Both ends of a cylinder's aluminium table need closing. The part keeps two plastic bearing strips, centred at x ±40.5, from sliding out of their grooves, and a plastic scraper, 62 mm wide, in its rebate. Where customers fit outside shock absorbers, these strike it too: up to 40 kg arriving at 500 mm/s, 5 J a blow.

Heights are from the barrel's base:
- The table is 90 mm wide, its top at 54 mm and its underside 1 mm above the barrel. Two grooves, 10 mm wide and 1 mm deep, run along its top, centred at x ±13.8, with 45° flanks.
- M5 threads in its end at x ±37, height 47 mm
- The barrel's roof is flat at 41 mm out to x ±13, falls to 35 mm at x ±37, and stays there. The part passes over it at every stroke.

Nothing may stand out beyond the table's sides or top. 6,000 a year, in dusty indoor machines.

Aluminium would dent under a shock absorber's tip, so this is S355 steel, 2.5 mm thick, nickel plated against rust.

A flat part with two holes, at 6,000 a year, suits a compound die that pierces and blanks in one stroke. Holes and outline then always agree.

The outline is that of the table's end, including the two shallow grooves on top, but the plate's top, grooves and sides lie 0.5 mm inside the table's. Its holes leave 0.25 mm of play round the screws, so a plate of the table's exact outline could sit that far above the table's top or beyond a side. The other 0.25 mm is for tolerances. Below, the plate follows the barrel's roof with a 1 mm gap. That covers the ends of both bearing strips' grooves and overlaps the scraper's ears, while the scraper's lip still reaches the barrel beneath it.

The outline's corners have 1.3 mm radii, about half the thickness, which spares the die. The holes are 5.5 mm for M5 screws and keep 4.75 mm of steel to the sides. The screws only hold the plate on: a blow presses it against the table. That fails within x ±31 and below 49 mm, where only the plastic scraper or its 2 mm deep rebate lies behind the plate. Shock absorbers must strike outside that area, and clear of the screws' heads, which are 9.5 mm wide. That leaves little room: 4.5 mm of height above the rebate, and a 7 mm circle in each corner below the heads. A tip wider than 7 mm must not strike this plate.

The model, in FreeCAD:

```python
"""End plate. Drawn flat, as it is blanked: heights from the barrel's base, called z below, run along y."""

import math

import FreeCAD as App
import Part
from FreeCAD import Vector

HEIGHT = 54
BARREL_H = 41
RIDGE_X = 13
SHOULDER_X = 37
SHOULDER_Z = 35
M5_CLEAR = 5.5
TABLE_W = 90
TABLE_GAP = 1
TABLE_CORNER = 0.8
PLATE_T, PLATE_CORNER_R = 2.5, 1.3    # the plates take an outside stop's blow
PLATE_INSET = 0.5                     # from the table's top, grooves and sides: play round the screws, and tolerances
GROOVE_IN, GROOVE_OUT, GROOVE_DEPTH = 8.8, 18.8, 1
PLATE_SCREW_X, PLATE_SCREW_Z = 37, 47


def mirrored(half):
    """A whole outline from its right half, which runs upward."""
    return list(half) + [(-x, z) for x, z in reversed(half) if x]


def roof_z(x):
    """Height of the barrel's roof at x."""
    share = min(max((abs(x) - RIDGE_X) / (SHOULDER_X - RIDGE_X), 0), 1)
    return BARREL_H - share * (BARREL_H - SHOULDER_Z)


def roof_line(half_width, gap):
    """The right half of an edge that follows the roof at a gap."""
    return [(x, roof_z(x) + gap) for x in (RIDGE_X, SHOULDER_X) if x < half_width] + [(half_width, roof_z(half_width) + gap)]


def table_outline(stock=0, inset=0):
    """The outline of the table's end, which the plate takes over with its top, grooves and sides moved inward by inset;
    stock, an allowance for milling the table's top, is 0 here."""
    half, c, top, floor = TABLE_W / 2 - inset, TABLE_CORNER, HEIGHT - inset + stock, HEIGHT - inset - GROOVE_DEPTH
    low = SHOULDER_Z + TABLE_GAP
    groove_in, groove_out = GROOVE_IN - inset, GROOVE_OUT + inset
    return mirrored(roof_line(half - c, TABLE_GAP) + [(half, low + c), (half, HEIGHT - inset - c), (half - c - stock, top), (groove_out + stock, top),
                    (groove_out - GROOVE_DEPTH, floor), (groove_in + GROOVE_DEPTH, floor), (groove_in - stock, top)])


def rounded_wire(outline, radius):
    """A closed wire through the outline's points, with every corner rounded."""
    points = [Vector(x, y, 0) for x, y in outline]
    arcs = []
    for i, corner in enumerate(points):
        back = (points[i - 1] - corner).normalize()
        ahead = (points[(i + 1) % len(points)] - corner).normalize()
        half_angle = back.getAngle(ahead) / 2
        setback = radius / math.tan(half_angle)
        middle = (back + ahead).normalize() * (radius / math.sin(half_angle) - radius)
        arcs.append((corner + back * setback, corner + middle, corner + ahead * setback))
    edges = []
    for i, (start, middle, end) in enumerate(arcs):
        edges.append(Part.LineSegment(arcs[i - 1][2], start).toShape())
        edges.append(Part.Arc(start, middle, end).toShape())
    return Part.Wire(edges)


blank = Part.Face(rounded_wire(table_outline(inset=PLATE_INSET), PLATE_CORNER_R))
plate = blank.extrude(Vector(0, 0, PLATE_T))
for x in (-PLATE_SCREW_X, PLATE_SCREW_X):
    plate = plate.cut(Part.makeCylinder(M5_CLEAR / 2, PLATE_T + 2, Vector(x, PLATE_SCREW_Z, -1)))

result = plate
Part.show(result)
```
